Please design the post that holds the grip of a buffet warmer's lid away from the dome. Datum: the dome's outer surface, at the post's centre; z outward.

The dome is a 0.8 sheet backed by a 2 mm strip inside, and both have a 10.3 hole here. The grip is a flat plate, 3 thick, that lies across the post's outer end. Fingers need at least 40 between dome and grip.

Guests pull the grip sideways with up to 100 N. Normal use takes no more than 20 N. When the lid is thrown right back, the post hits the stand's edge about 20 above the datum, and this is the lid's end stop.

Steam condenses inside the dome and must not leak out round the post. It is in full view. 3,000 a year.

The sideways pull settles the diameter. I turn the post from stainless 304 bar, with an 11 mm shank, 46 mm long, which leaves 6 mm over the finger room asked for.

A 10 mm spigot, 2.8 mm long, passes through dome and strip and ends flush inside, where a plug weld ties it to the strip. This is the thinnest section: 100 x 48 / 98 = 49 MPa, even if the weld outside carries nothing.

Outside, a foot 12 mm across and 8 mm high sits over the 10.3 mm hole. A weld round it seals the dome against steam. A 0.5 mm chamfer leads from the foot to the shank. The foot ends well below the point where the post strikes the stand, so the blow falls on plain round bar. The outer end is cut square for welding on the grip.

The model, in FreeCAD:

```python
"""Handle stem."""

import FreeCAD as App
import Part
from FreeCAD import Vector

DOME_T = 0.8
PATCH_T = 2
STEM_D = 11
STEM_L = 46
STEM_FOOT_D = 12
STEM_FOOT_L = 8
STEM_SPIGOT_D = 10
STEM_SPIGOT_L = DOME_T + PATCH_T

chamfer = (STEM_FOOT_D - STEM_D) / 2

foot = Part.makeCylinder(STEM_FOOT_D / 2, STEM_FOOT_L - chamfer)
foot_chamfer = Part.makeCone(
    STEM_FOOT_D / 2, STEM_D / 2, chamfer, Vector(0, 0, STEM_FOOT_L - chamfer)
)
shaft = Part.makeCylinder(
    STEM_D / 2, STEM_L - STEM_FOOT_L, Vector(0, 0, STEM_FOOT_L)
)
spigot = Part.makeCylinder(
    STEM_SPIGOT_D / 2, STEM_SPIGOT_L, Vector(0, 0, -STEM_SPIGOT_L)
)

stem = foot.multiFuse([foot_chamfer, shaft, spigot]).removeSplitter()

result = stem
Part.show(result)
```
